This is the floor of a robot's battery, and it seats the battery on a rail 30 mm square. Datum is the middle of the rail's top face, x to the rear and y along the rail. A case closes over it, 78 mm wide inside and running from y = −143 to 175 mm, with 7.2 mm bevels at its corners; a foam seal goes between them. Four screws reach the case's bosses from below, at (±29, −136) and (±10, 168). The cell pack stands from y = −128 to 151, and its two sockets, 11 × 22 and 8 × 16 mm, look down at x = 25, y = −110 and −77. The rail's front face has an 8.2 mm nut slot at mid-height. The whole weighs 5 kg and sees 3 g down and 1 g fore and aft, 65 mm up. It must stay put with its rail screws out. It is used outdoors; 20 a year.

Hooks, a groove round the edge and pockets in one piece suit nylon powder printing, which needs no tool at 20 a year. The floor is 10 mm thick PA12 and fits the case with 0.4 mm of gap. A groove 4.4 mm high round its edge takes the seal.

Two lugs, 7 mm thick, reach 27 mm down the rail's front face at y = −90 and 120. Each has an M6 clearance hole and two hooks that enter the slot by 4 mm. With the screws out, the battery must be drawn forward before it lifts.

At 1 g rearward it tips about the rail's rear edge: 50 × 65 − 50 × 15 = 2500 N mm. Over the 30 mm rail that lifts the lugs with 83 N, or 42 N each.

1 g forward is worse, as the lugs then prise on their feet, 27 mm down the rail and 12 mm below their screws: 50 × 92 − 50 × 15 = 3850 N mm. Over 12 mm that pulls the screws with 321 N, or 160 N each. It bends each lug at its screw hole with (321 − 50) / 2 × 12 = 1630 N mm; on a section of 45 × 7 mm that is 4.4 MPa, and printed PA12 bears some 45 MPa. The hooks do not hold the battery forward, so the screws may be out only while the robot stands still on level ground.

Ribs 6 mm high stop the pack at both ends. The socket openings have a shallow recess for a sealing bead, and three pockets save powder but leave a 3 mm floor.

The part in build123d (millimetres):

```python
"""Battery tray. Two lugs reach down the rail's front face and hook into its slot: with their screws out, the shut battery stays until it is drawn forward"""

from build123d import *

CLEAR = {3: 3.4, 4: 4.5, 5: 5.5, 6: 6.6, 8: 9}  # clearance holes, ISO 273 medium
BIG, SMALL = 30, 20
SLOT = {BIG: (8.2, 2.1, 16.5, 5, 8.6, 9, 6.8), SMALL: (6.2, 1.6, 11, 3.4, 5.6, 6.1, 4.2)}
HALF = BIG / 2
END_X = 325
GASKET_T = 4
BATTERY_X, BATTERY_W, BATTERY_WALL, BATTERY_TRAY_T, BATTERY_LUG_T, BATTERY_HOOK = END_X, 84, 3, 10, 7, 4
BATTERY_SEAL_Z = 4
BATTERY_SEAL_GAP = 2.55
BATTERY_SCREW_Z = 3.5
BATTERY_SIDE = [(-146, 0), (178, 0), (178, 42, 14), (98, 134, 30), (-108, 134, 30), (-146, 98, 30)]  # y, height, corner radius
BATTERY_SCREWS, BATTERY_BOLTS = [(side * x, y) for x, y in ((29, -136), (10, 168)) for side in (-1, 1)], (-90, 120)
BATTERY_SOCKET_X, BATTERY_SOCKETS = 25, {"Battery socket": (-110, 11, 22), "Charge socket": (-77, 8, 16)}  # y, width and length
X = Vector(1, 0, 0)
Z = Vector(0, 0, 1)
SIDES = (-1, 1)
CUT = Mode.SUBTRACT


def outline(corners):
    """A sketch through corners (x, y) or (x, y, radius)."""
    points = [c[:2] for c in corners]
    clockwise = sum(a[0] * b[1] - a[1] * b[0] for a, b in zip(points, points[1:] + points[:1])) < 0
    with BuildSketch(mode=Mode.PRIVATE) as shape:
        Polygon(*(points[::-1] if clockwise else points), align=None)
        for x, y, radius in (c for c in corners if len(c) == 3):
            fillet(shape.vertices().sort_by_distance((x, y, 0))[0], radius)
    return shape.sketch


def oblong(x0, x1, y0, y1, radius=0):
    return [(x, y, radius) if radius else (x, y) for x, y in ((x0, y0), (x1, y0), (x1, y1), (x0, y1))]


def prism(corners, start, end, plane=Plane.XY):
    """An outline on a plane, extruded along the plane's normal from start to end."""
    sketch = outline(corners)
    with BuildPart(mode=Mode.PRIVATE) as body:
        extrude(plane.offset(start) * sketch, amount=end - start, dir=plane.z_dir)
    return body.part


def slab(x0, x1, y0, y1, z0, z1, radius=0):
    return prism(oblong(x0, x1, y0, y1, radius), z0, z1)


def rod(d, start, way, length):
    return Solid.make_cylinder(d / 2, length, Plane(Vector(start), z_dir=way))


def rods(d, points, z0, z1):
    return [rod(d, (x, y, z0), Z, z1 - z0) for x, y in points]


def plate(corners, thickness, holes):
    """Flat sheet on z = 0; holes is {diameter: centres}."""
    with BuildPart(mode=Mode.PRIVATE) as sheet:
        extrude(outline(corners), amount=thickness, dir=Z)
        for d, centres in holes.items():
            with Locations(*centres):
                Hole(d / 2)
    return sheet.part


def tray_outline(gap):
    """The plan of the case's room, less a gap all round."""
    (y0, _), (y1, _) = BATTERY_SIDE[:2]
    inset = BATTERY_WALL + gap
    w, bevel = BATTERY_W / 2 - inset, 9 - 0.6 * inset
    half = [(w - bevel, y0 + inset), (w, y0 + inset + bevel), (w, y1 - inset - bevel), (w - bevel, y1 - inset)]
    return half + [(-u, v) for u, v in half[::-1]]


face, x, hook = END_X - HALF - BATTERY_X, BATTERY_SOCKET_X, SLOT[BIG][0] / 2 - 0.3
groove = [prism(tray_outline(gap), BATTERY_SEAL_Z, BATTERY_SEAL_Z + GASKET_T + 0.4) for gap in (0, BATTERY_SEAL_GAP)]
with BuildPart() as tray:
    add(plate(tray_outline(0.4), BATTERY_TRAY_T, {CLEAR[3]: BATTERY_SCREWS}))
    add(groove[0] - groove[1], mode=CUT)
    add([prism([(v - 28, 0), (v - 24, -HALF - 12, 6), (v + 24, -HALF - 12, 6), (v + 28, 0)], face - BATTERY_LUG_T, face, Plane.YZ) for v in BATTERY_BOLTS])
    add([slab(face, face + BATTERY_HOOK, v + side * 11, v + side * 23, -HALF - hook, hook - HALF) for v in BATTERY_BOLTS for side in SIDES])
    add([rod(CLEAR[6], (face, v, -HALF), -X, BATTERY_LUG_T) for v in BATTERY_BOLTS] + rods(7, BATTERY_SCREWS, 0, BATTERY_SCREW_Z), mode=CUT)
    add([slab(-30, 30, v, v + 46, 3, BATTERY_TRAY_T, 5) for v in (-60, -8, 44)], mode=CUT)
    for y, width, length in BATTERY_SOCKETS.values():
        add([slab(x - width / 2 - gap, x + width / 2 + gap, y - length / 2 - gap, y + length / 2 + gap, z, BATTERY_TRAY_T, 2) for gap, z in ((0.5, 0), (5, BATTERY_TRAY_T - 1))], mode=CUT)
    add([slab(-18, 18, v, v + 4, BATTERY_TRAY_T, BATTERY_TRAY_T + 6) for v in (-132.2, 151.2)])  # ribs that keep the pack in place

result = tray.part
```
